Two upright side frames carry the camera bracket in front of a drone's nose, each loaded with up to 22 N downward in a 3 g landing. In the plane of one frame, with x forward from the body's centre and z up from the ground, it is held by an M3 screw along x into the nose face at x = 116, z = 267, and by an M3 screw from above through the body's floor at x = 98, z = 238. Below, it carries a flat bar at x = 80 and a bracket at x = 168, both with their top at z = 210 and M3 screws from underneath; it works outdoors, and 6,000 are needed yearly.

Four fixing points lie in one plane, so the frame can be a flat lattice of round rods. It is die-cast in A380 lying on its side, parted through the axes of the rods; round rods then leave both die halves freely. Holes are drilled and tapped afterwards in a jig. Flat ends on the bosses would have no draft, up to 3.5 mm deep in each die half, and would drag. The three free ends are therefore blunt cones, 2 mm high, which leave the die as the rods do. The five ends that meet the body, the bar, the bracket and the nose screw's head have to be flat: they are cast with 2° each way from the parting line and 0.3 mm to spare at their edges, so that they stand up to 0.42 mm proud at the line, and are then milled flat to size in the same jig.

The two lower rods run from the floor fixing to the feet and are the thickest, 5.6 mm forward and 5 mm aft. If the front one alone took all 22 N at 70 mm, it would see 22 x 70 / 17.2 mm³ = 90 MPa, under the alloy's yield of about 160. The upper rods, 3.2 to 4.2 mm, tie the front foot back to the nose screw and stiffen the frame.

Bosses of 7 mm take the tapped M3 holes, and an 8 mm boss, 7 mm long, passes the nose screw.

The model, in build123d:

```python
"""Truss."""

import math
from collections import namedtuple
from build123d import *

CUT = Mode.SUBTRACT
UP = (0, 0, 1)
DOWN = (0, 0, -1)
AFT = (-1, 0, 0)
LEFT = (0, 1, 0)
PITCH = {2: 0.4, 2.5: 0.45, 3: 0.5, 4: 0.7}
Bore = namedtuple("Bore", "at along d depth kind sink", defaults=["drill", 0])  # kind: drill, tap, ream or flat; sink: diameter of a countersink


def slope(degrees):
    return math.tan(math.radians(degrees))


def facing(point, way):
    return Location(Plane(point, z_dir=way))


FLOOR_Z = 238
NOSE_X = 116
GRILLE_SCREW_Z = 267
TRUSS_BOSS_L = 7
HANGER_X = 98
FRONT_FOOT_X = 168
CROSS_BAR_X = 80
BRACKET_Z = 207
PLATE_T = 3
BRACKET_TOP = BRACKET_Z + PLATE_T


def half_section(profile):
    """A third number at a corner is the radius that rounds it."""
    face = Face(Wire.make_polygon([(r, 0, z) for r, z, *rounding in profile]))
    for r, z, rounding in (corner for corner in profile if len(corner) == 3):
        face = face.fillet_2d(rounding, face.vertices().sort_by_distance((r, 0, z))[:1])
    return face


def turned(profile, at=Pos(), mode=Mode.ADD):
    """A closed profile of (radius, z), revolved."""
    return revolve(half_section(profile).moved(at), Axis.Z.located(at), mode=mode)


def rounds(d, z0, z1, spots=((0, 0),), draft=0, at=Pos(), mode=Mode.ADD):
    """Round bosses or holes of diameter d at z0, smaller by the draft at z1."""
    pin = Solid.revolve(half_section([(0, z0), (d / 2, z0), (d / 2 - abs(z1 - z0) * slope(draft), z1), (0, z1)]), 360, Axis.Z)
    add([pin.moved(at * Pos(x, y)) for x, y in spots], mode=mode)


def solid_profile(outside):
    return [(0, outside[0][1]), *outside, (0, outside[-1][1])]


def drill_size(bore):
    """Diameter and depth of the drill that a hole starts with."""
    if bore.kind == "tap":
        return bore.d - PITCH[bore.d], bore.depth + 2.5 * PITCH[bore.d]
    return (round(bore.d - 0.2, 1), bore.depth + 0.5) if bore.kind == "ream" else (bore.d, bore.depth)


def drilled(bores):
    holes = []
    for bore in bores:
        d, depth = drill_size(bore)
        mouth = [(bore.sink / 2 + 0.3, -0.3), (bore.d / 2, (bore.sink - bore.d) / 2)] if bore.sink else [(bore.d / 2, -0.3)]
        profile = [(0, -0.3), *mouth, (bore.d / 2, bore.depth)]
        if depth > bore.depth:
            profile += [(d / 2, bore.depth), (d / 2, depth)]
        profile += [(0, depth + 0.3 * d * (bore.kind != "flat"))]
        holes.append(Solid.revolve(half_section(profile), 360, Axis.Z).moved(facing(bore.at, bore.along)))
    if holes:
        add(holes, mode=CUT)


ALONG_X = Location(Plane.YZ)
TRUSS_BORES = [Bore((NOSE_X + TRUSS_BOSS_L, 0, GRILLE_SCREW_Z), AFT, 3.4, TRUSS_BOSS_L + 1), Bore((HANGER_X, 0, FLOOR_Z), DOWN, 3, 7.5, "tap"),
               *[Bore((x, 0, BRACKET_TOP), UP, 3, 6, "tap") for x in (CROSS_BAR_X, FRONT_FOOT_X)]]
bores = TRUSS_BORES

head, brow, chin, cheek = (119.5, 262), (155, 251), (160, 238), (131, 248)
foot, hanger, tail = (FRONT_FOOT_X, 217), (HANGER_X, 229), (CROSS_BAR_X, 217)
rods = [(head, brow, 4.2), (brow, chin, 4), (head, cheek, 3.6), (cheek, chin, 3.4), (chin, (FRONT_FOOT_X, 220), 4.2), (cheek, (156, 219), 3.2), (hanger, foot, 5.6), (hanger, tail, 5)]
with BuildPart() as truss:
    turned(solid_profile([(3, NOSE_X + 0.05), (4, NOSE_X + 0.6), (4, NOSE_X + TRUSS_BOSS_L - 0.6), (3, NOSE_X + TRUSS_BOSS_L)]), Pos(Z=GRILLE_SCREW_Z) * ALONG_X)
    # Free ends are blunt cones, which draw from both die halves; the seats are shown as milled, without their draft and stock
    turned([(0, 224), (3.5, 226), (3.5, FLOOR_Z), (0, FLOOR_Z)], Pos(X=HANGER_X))
    for x in (CROSS_BAR_X, FRONT_FOOT_X):
        turned([(0, BRACKET_TOP), (3.5, BRACKET_TOP), (3.5, 221), (0, 223)], Pos(X=x))
    with Locations(*[Pos(x, 0, z) * Rot(X=90) for x, z in (head, brow, chin, cheek)]):
        Sphere(2.7)
    for (x0, z0), (x1, z1), d in rods:
        rounds(d, 0, math.hypot(x1 - x0, z1 - z0), at=Location(Plane((x0, 0, z0), x_dir=LEFT, z_dir=(x1 - x0, 0, z1 - z0))))
    drilled(bores)

result = truss.part
```
